An underwater cleaner drives over wet pool tile on four wheels of 162 mm outside diameter and needs their treads, 80,000 a year, resistant to chlorine and sun. From the rim's inner face the seat is 35 mm wide: a flange of 75.5 mm radius fills the first 1.5 mm, then the seat runs from 73 to 72.6 mm radius with eight keys, 3.4 wide and 1.5 high, up to 27 mm; a disc of 73.5 mm radius closes the outer face. Each wheel may pass 5 N m at peak, and the arch round it starts at 82.5 mm radius.

Grip on wet tile calls for a soft material with edges that cut through the water film. A moulded TPE gives both and needs no curing.

Thirty-two ribs run across the full width. The grooves between them are up to 3.2 deep, with rounded floors, and leave about 5 mm of material over the seat.

The bore copies the rim with its flange and keys, but 0.5% smaller, so the tyre stretches on and holds without glue. The keys carry the torque: 5 N m at 74 mm is 68 N, or 8.5 N on each.

The tread is highest 5 mm from the inner face and falls away to both sides. The mould parts there, at the largest diameter. The flange and the disc's edge keep the tyre from walking off sideways.

The model, in CadQuery:

```python
"""Tyre. z runs outward along the axle from the robot's middle; the rim's inner face lies at z = 154."""

import math
import cadquery as cq

DRAFT = 0.7


def lean(height, angle=DRAFT):
    return height * math.tan(math.radians(angle))


TYRE_R = 81
TYRE_IN, TYRE_CROWN, TYRE_OUT, TYRE_RIBS, TYRE_KEYS = 154, 159, 189, 32, 8
RIM_R = 73
TYRE_STRETCH = 0.005


def turned(*profile):
    """Revolves a profile of (radius, z) about z."""
    return cq.Workplane("XZ").polyline(profile).close().revolve(360, (0, 0, 0), (0, 1, 0))


def pattern(shape, count, first=0):
    return [shape.rotate((0, 0, 0), (0, 0, 1), first + 360 * k / count) for k in range(count)]


def tyre_seat(stretch=0.0):
    """The rim's outside with its keys, which is also the tyre's bore."""
    r, flange = (radius * (1 - stretch) for radius in (RIM_R, RIM_R + 2.5))
    seat = turned((0, TYRE_IN), (flange, TYRE_IN), (flange - lean(1.5, 2), TYRE_IN + 1.5), (r, TYRE_IN + 1.5), (r - lean(33.5), TYRE_OUT), (0, TYRE_OUT))
    key = (
        cq.Workplane("XY", origin=(r, 0, TYRE_IN + 1.5))
        .rect(3, 3.4)
        .extrude(TYRE_OUT - 8 - (TYRE_IN + 1.5), taper=DRAFT)
    )
    for k in pattern(key, TYRE_KEYS):
        seat = seat.union(k)
    return seat


tyre = turned((70, TYRE_IN), (TYRE_R - 2.8, TYRE_IN), (TYRE_R, TYRE_CROWN), (TYRE_R - lean(24), TYRE_OUT - 6), (TYRE_R - 1.7, TYRE_OUT - 1.8), (TYRE_R - 4, TYRE_OUT), (70, TYRE_OUT))

groove = (
    cq.Workplane(cq.Plane((0, 0, TYRE_OUT), (1, 0, 0), (0, 0, -1)))
    .polyline([(TYRE_R - 3.6, -3), (TYRE_R + 2, -5), (TYRE_R + 2, 5), (TYRE_R - 3.6, 3)])
    .close()
    .extrude(TYRE_OUT - TYRE_IN, taper=DRAFT)
    .faces("<X")
    .edges("not |Y")
    .fillet(2)
)
for g in pattern(groove, TYRE_RIBS, 180 / TYRE_RIBS):
    tyre = tyre.cut(g)

result = tyre.cut(tyre_seat(TYRE_STRETCH))
```
